Where one robot link turns against the next, a split plastic ring covers the gap. Something has to hold that ring shut and keep dust and splashes out.

- The ring offers a round seat of 114.2 mm. On one side the seat ends at the ring's own flange, 0.8 mm thick and 116 mm across.
- On the other side, 6.6 mm from that flange, stands the flat shoulder of an aluminium part, also 116 mm across.
- The plastic flange must be pushed lightly against the rim of the next link, so that no slit remains.
- The two links turn 175° each way, at up to 150°/s. Drag must be negligible beside the drive's 140 N m.
- It has to come off by hand over the 116 mm rim, without tools or adhesive, and go back on.
- Traces of gear grease; 0 to 45 °C; IP54.
- 1,800 a year.

Being stretched on by hand and meeting grease both point to NBR, moulded as an endless band of 60 Shore A.

Its free bore is 113 mm. On the 114.2 mm seat it is stretched by about 1%, which closes the split ring and keeps the band in place. Passing the 116 mm rim takes under 3%.

A plain band wider than its 6.6 mm space would be squeezed over its whole thickness, and could lift off its seat. So the body is only 5.9 mm wide and 1.65 mm thick, and stays 0.7 mm clear of the shoulder. A lip 1 mm high bridges the rest. It makes the band 6.9 mm wide when free, so it is pressed in by 0.3 mm. The lip is 0.5 mm thick at its root, narrows to a 0.25 mm flat and leans inward, so it bends easily and pushes lightly. That push also seats the plastic flange on the next link's rim.

CAD program (CadQuery, mm):

```python
"""Large sealing band. At its free size, 60 Shore A. It is stretched over the split plastic ring; only its lip gives at the aluminium shoulder, so that the rest stays taut.

Z = 0 is the middle of the robot's joint, not the ring's flange: the band lies against that flange at Z -69.7, and the shoulder stands at Z -63.1."""

import cadquery as cq

RING_STEP = 1.4
RING_FLANGE, BAND_SQUEEZE = 0.8, 0.3  # the band presses this flange onto the rim of the next link
BAND_LIP_TIP, BAND_LIP_LEAN = 0.25, 0.8  # the lip that takes the squeeze: its flat, and how far it leans inward


class Module:
    """Sizes of a joint module. Z runs along the barrel to the cap, X along the branch; the origin is where they cross."""

    def __init__(self, offset, d, branch, seat, flange, spanner_gap, band_bore, band_lip):
        self.d = d
        self.band_bore = band_bore
        self.band_lip = band_lip
        self.face = seat - offset
        self.mate_rim = branch - offset
        self.flange_back = self.face + flange
        self.ring_face = self.flange_back + spanner_gap
        self.ring_shoulder = self.ring_face + RING_STEP


LARGE = Module(
    offset=140.5, d=116, branch=70,
    # keyhole coupling
    seat=62, flange=9, spanner_gap=5, band_bore=113, band_lip=(1, 0.5),
)


def steps(*rows):
    """Outline (r, z) through rows of (diameter, z)."""
    return [(d / 2, z) for d, z in rows]


def band_span(m):
    """At its free width."""
    return m.mate_rim + RING_FLANGE, m.ring_shoulder + BAND_SQUEEZE


def band_outline(m):
    """Down the outside from the lip's tip, and up the inside."""
    (low, tip), (height, root), d = band_span(m), m.band_lip, m.d + 0.3
    foot, crest = tip - height, d - 2 * BAND_LIP_LEAN
    return steps((crest, tip), (d, foot), (d, low), (m.band_bore, low), (m.band_bore, foot), (d - 2 * root, foot), (crest - 2 * BAND_LIP_TIP, tip))


m = LARGE

band = cq.Workplane("XZ").polyline(band_outline(m)).close().revolve(360, (0, 0, 0), (0, 1, 0))

result = band
```
